Design the talk key in a toy figure's chest. A child holds it down while speaking, and a lamp behind it must show through.

- Datum: the front face of the circuit board behind it; forward is positive; mm.
- Switch on the axis: face at 5.0, clicks at 3.5 N. Its solder legs span 9 sideways, 2.25 above and below the axis. A soft plug, 4.2 across and 3.9 long, goes between key and switch, starting at 5.05.
- The shell's collar has a 12.0 opening. Its back, at 6.4, holds the key in. A notch 1.9 wide at the bottom of the opening cuts right through the collar's 1.3 wall and runs forward to 8.7.
- The chest's skin lies at about 11.4 to 12.3 round the opening.
- Travel 1.25, ended by the board itself.
- Abuse: 90 N push.
- Indoors; 100,000 a year.

The key has to pass light, stop on the board and stay clear of the switch's solder. It is a small ABS injection moulding, parted at the back of its flange.

- Its body is 11.5 mm across, which leaves 0.25 mm a side. The front rim stands at 11.3 mm, just under the skin, and the face is dished 0.7 mm for the fingertip.
- The face is 1.65 mm thick in the middle, so the lamp glows through if the ABS has a light, translucent tint; a full load of pigment would hide it.
- A flange 13.9 mm across and 1.2 mm thick holds it behind the collar.
- Two legs, 1.6 x 3 mm, end 1.25 mm above the board. If one takes the whole 90 N, it sees about 20 MPa at its tapered foot.
- The legs pass the solder by 0.45 mm. Turned, they would land on it, so a 1.6 mm lug runs in the notch.
- A cross-shaped stem grips the soft plug.

The part in build123d (millimetres):

```python
"""Chest button. Its face is thin enough for the lamp behind it to glow through.

z = 0 is the back of its flange, 5.15 in front of the board; z points forward and -y down.
BUTTON_FACE, BUTTON_SEAT and CHEST_Y count from the figure's seam, 12.8 behind the board's front face.
"""

import math
from build123d import *

SIDES = (1, -1)
DRAFT = 0.6
TAPER = math.tan(math.radians(DRAFT))
ON_FLOOR = (Align.CENTER, Align.CENTER, Align.MIN)
LEAD = 0.4
KEY_FREE = 0.05
KEY_STOP = 1.25
PUSHER_D, PUSHER_L, PUSHER_SQUEEZE, PRONG_H = 4.2, 3.9, 0.3, 1.5
FLANGE_T = 1.2
FLANGE_PLAY = 0.05
STEM_W, STEM_T = 6.4, 1.2
BUTTON_D, BUTTON_FACE, BUTTON_DISH = 11.5, 24.1, 0.7
BUTTON_SEAT, COLLAR_T, BUTTON_LUG, BUTTON_LUG_H = 19.2, 1.3, 1.6, 2.2
BOARD_T = 1.6
CHEST_Y = 11.2
SWITCH_H = 5
CHEST_TOP = CHEST_Y + BOARD_T
BUTTON_BACK = BUTTON_SEAT - FLANGE_PLAY - FLANGE_T


def pin(x, z, d, tip, root, taper=TAPER, lead=0):
    """A round boss or hole along y, d across at its tip and drafted toward its root; lead: a chamfer on its tip."""
    length = abs(root - tip)
    plane = Plane((x, tip, z), x_dir=(0, 0, -1), z_dir=(0, root - tip, 0))
    body = Solid.make_cone(d / 2, d / 2 + length * taper, length, plane) if taper else Solid.make_cylinder(d / 2, length, plane)
    return body.chamfer(lead, None, body.faces().sort_by_distance(plane.origin)[0].edges()) if lead else body


def seat(x, z, d, floor, mouth):
    """A round socket along y with a lead-in at its mouth."""
    out = math.copysign(1, mouth - floor)
    return [pin(x, z, d, floor, mouth + out), pin(x, z, d, mouth - out * LEAD, mouth + out * 0.1, 1)]


def ball(face_d, sag):
    """The radius of a dish."""
    return (face_d ** 2 / 4 + sag ** 2) / (2 * sag)


def stem(foot, high):
    """A cross of two ribs, whose four prongs grip a pusher with its free end at the height foot."""
    floor = foot + PUSHER_L
    with BuildPart() as cross:
        for z in (floor - PRONG_H, high):
            grow = 2 * (z - floor + PRONG_H) * TAPER
            with BuildSketch(Plane.XY.offset(z)):
                Rectangle(STEM_W + grow, STEM_T + grow)
                Rectangle(STEM_T + grow, STEM_W + grow)
        loft(ruled=True)
        add([Rot(90, 0, 0) * cut for cut in seat(0, 0, PUSHER_D - PUSHER_SQUEEZE, floor, floor - PRONG_H)], mode=Mode.SUBTRACT)
    return cross.part


r, top = BUTTON_D / 2, BUTTON_FACE - BUTTON_BACK
foot = CHEST_TOP + SWITCH_H + KEY_FREE - BUTTON_BACK
bore, ceiling, rim = r - COLLAR_T, foot + PUSHER_L, r - top * TAPER
with BuildPart() as button:
    with BuildSketch(Plane.XZ) as section:
        with BuildLine():
            Polyline((0, top - BUTTON_DISH), (0, ceiling), (bore - ceiling * TAPER, ceiling), (bore, 0), (r + FLANGE_T, 0), (r + FLANGE_T, FLANGE_T), (r, FLANGE_T), (rim, top))
            RadiusArc((0, top - BUTTON_DISH), (rim, top), -ball(2 * rim, BUTTON_DISH))
        make_face()
        fillet(section.vertices().sort_by_distance((rim, top))[0], 0.3)
    revolve(axis=Axis.Z)
    add(stem(foot, ceiling + 0.5))
    with Locations((0, -r, FLANGE_T)):  # the lug that keeps it from turning
        Box(BUTTON_LUG, 2, BUTTON_LUG_H, align=ON_FLOOR)
    for s in SIDES:  # two legs land on the chest board and end its travel
        with BuildSketch():
            with Locations((s * r, 0)):
                Rectangle(1.6, 3)
        extrude(amount=CHEST_TOP + KEY_STOP - BUTTON_BACK, taper=DRAFT)

result = button.part
```
